Two wheeled carriers hold a patient trolley under an I-beam, and this cross-piece joins each carrier's side plates and hangs the trolley from its middle. Heights count down from the beam's underside, distances from the swivel pin. The 20 mm pin hangs by a 9 mm high nut from a 35 by 10 mm thrust bearing seated at 23 mm, and is guided below by a flanged bush of 23 mm outside diameter. The side plates' inner faces stand 68 mm to either side; each has M8 screws 14 mm fore and aft at 25 mm, and 4 mm dowels 21 mm fore and aft at 33.5 mm. Two coil springs, 10 mm inside and 15 mm outside, stand 42 mm ahead and 56 mm to either side, with their feet at 37 mm, pressing 200 N each. More than 21 mm behind the pin, belts need everything above 15 mm free. The trolley's plate lies at 42 mm. A fall loads the pin with 3.5 kN.

The yoke is a short beam with its load in the middle, so it is a solid bar, 136 mm long, 52 mm wide and 30 mm high, milled from 6061. It ends 2 mm above the trolley's plate, which leaves room for the bush's flange.

The weakest section is at the pin, where the bearing's recess takes most of the top. About 1,800 mm³ of section modulus remains, and 3.5 kN × 136 / 4 gives 66 MPa there.

The recess is 35.2 mm wide and 13 mm deep, so the thrust bearing is sunk and the nut above it still passes under the beam. Recess and bush bore share one axis.

A 3 mm shelf reaches forward under the two springs, with 9.5 mm bosses that keep them in place. A 6 by 6 mm step along the rear upper edge clears the belts; the front edge has the same step. The ends are tapped and reamed in a jig, and the dowels line up the side plates' bearing seats.

CAD program (build123d, mm):

```python
"""Carrier yoke."""

import math
from build123d import *

CHEEK_IN = 68
CARRIER_DOWEL = (4, 20)
YOKE_HALF, YOKE_TOP, YOKE_BOTTOM = 26, -10, -40
YOKE_SCREWS, YOKE_DOWELS = [(-14, -25), (14, -25)], [(-21, -33.5), (21, -33.5)]
THRUST_Z = -23
PINCH_D = 26
PINCH_X = 42
PINCH_FLAT = 3
PINCH_WIRE = 2.5
PINCH_OD = 15
PINCH_FITTED = 21
PINCH_SPRING_Y = 56
SHELF_TOP = -PINCH_D / 2 - PINCH_FLAT - PINCH_FITTED
PITCH = {3: 0.5, 4: 0.7, 5: 0.8, 6: 1, 8: 1.25, 10: 1.5, 12: 1.75, 16: 2, 20: 1}  # M20 is the fine thread of bearing nuts
BUSH_OD = 23
DOWEL_FIT = 0.02  # a dowel is this much tight in one piece and this much free in the other
X = (1, 0, 0)
Y = (0, 1, 0)
Z = (0, 0, 1)
NZ = (0, 0, -1)


def facing(point, out, x=None):
    """A place at point whose z looks along out."""
    return Location(Plane(origin=point, x_dir=x or (Y if abs(out[0]) > 0.9 else X), z_dir=out))


def on_face(out, level, points):
    """Places on the face that looks along the axis out and lies at level; points give the other two coordinates."""
    k = [abs(v) for v in out].index(1)
    return [facing((*p[:k], level, *p[k:]), out) for p in points]


def outline(corners, plane=Plane.XY, bevel=False):
    """A face through corners (u, v); a third number rounds the corner, or chamfers it."""
    points, runs = [Vector(*c[:2]) for c in corners], []
    for k, corner in enumerate(corners):
        p = points[k]
        back, ahead = (points[k - 1] - p).normalized(), (points[(k + 1) % len(points)] - p).normalized()
        size, half = corner[2] if len(corner) > 2 else 0, math.radians(back.get_angle(ahead)) / 2
        leg = size if bevel or not size else size / math.tan(half)
        crown = p + (back + ahead).normalized() * (size / math.sin(half) - size) if size and not bevel else None
        runs.append((p + back * leg, crown, p + ahead * leg))
    edges = []
    for k, (start, crown, end) in enumerate(runs):
        if (start - runs[k - 1][2]).length > 1e-6:
            edges.append(Edge.make_line(runs[k - 1][2], start))
        if (end - start).length > 1e-6:
            edges.append(Edge.make_line(start, end) if crown is None else Edge.make_three_point_arc(start, crown, end))
    return upright(Face(Wire(edges)), plane)


def upright(face, plane):
    return (face if face.normal_at().Z > 0 else -face).moved(plane.location)


def section(*corners):
    """Half the section (r, z) of a round piece; a third number chamfers the corner."""
    return outline(corners, Plane.XZ, bevel=True)


def block(x, y, z, mode=Mode.ADD):
    """A box between the pairs of coordinates."""
    with Locations((min(x), min(y), min(z))):
        Box(abs(x[1] - x[0]), abs(y[1] - y[0]), abs(z[1] - z[0]), align=Align.MIN, mode=mode)


def boss(places, d, height, mode=Mode.ADD):
    with Locations(*places):
        Cylinder(d / 2, height, align=(Align.CENTER, Align.CENTER, Align.MIN), mode=mode)


def bore(places, *steps, lead=0, point=False):
    """Holes that go down from places in steps (diameter, depth), with a lead-in chamfer, and a drill's point if blind."""
    rim, depth = [(0, 0)] + [(steps[0][0] / 2 + lead, 0)] * bool(lead), lead
    for d, down in steps:
        rim += [(d / 2, -depth), (d / 2, -down)]
        depth = down
    rim.append((0, -depth - point * steps[-1][0] / 2 * math.tan(math.radians(20))))
    with Locations(*places):
        add(Solid.revolve(section(*rim), 360, Axis.Z), mode=Mode.SUBTRACT)


def tapped(places, m, depth, through=False):
    if through:
        return bore(places, (m, depth))
    bore(places, (m, depth), (round(m - PITCH[m] + 0.01, 1), depth + 3 * PITCH[m]), point=True)


def tight(dowel):
    return round(dowel[0] - DOWEL_FIT, 2)


with BuildPart() as yoke:
    block((-YOKE_HALF, YOKE_HALF), (-CHEEK_IN, CHEEK_IN), (YOKE_BOTTOM, YOKE_TOP))
    block((YOKE_HALF, PINCH_X + PINCH_OD / 2 + 1), (-CHEEK_IN, CHEEK_IN), (YOKE_BOTTOM, SHELF_TOP))
    boss(on_face(Z, SHELF_TOP, [(PINCH_X, s * PINCH_SPRING_Y) for s in (-1, 1)]), PINCH_OD - 2 * PINCH_WIRE - 0.5, 6)
    bore(on_face(Z, YOKE_TOP, [(0, 0)]), (35.2, YOKE_TOP - THRUST_Z), (BUSH_OD, YOKE_TOP - YOKE_BOTTOM), lead=0.5)
    bore(on_face(NZ, YOKE_BOTTOM, [(0, 0)]), (BUSH_OD, 2), lead=0.5)
    for side in (-1, 1):
        block((side * (YOKE_HALF - 6), side * YOKE_HALF), (-CHEEK_IN, CHEEK_IN), (YOKE_TOP - 6, YOKE_TOP), Mode.SUBTRACT)  # clears the belts
        tapped(on_face((0, side, 0), side * CHEEK_IN, YOKE_SCREWS), 8, 17)
        bore(on_face((0, side, 0), side * CHEEK_IN, YOKE_DOWELS), (tight(CARRIER_DOWEL), 12), point=True)

result = yoke.part
```
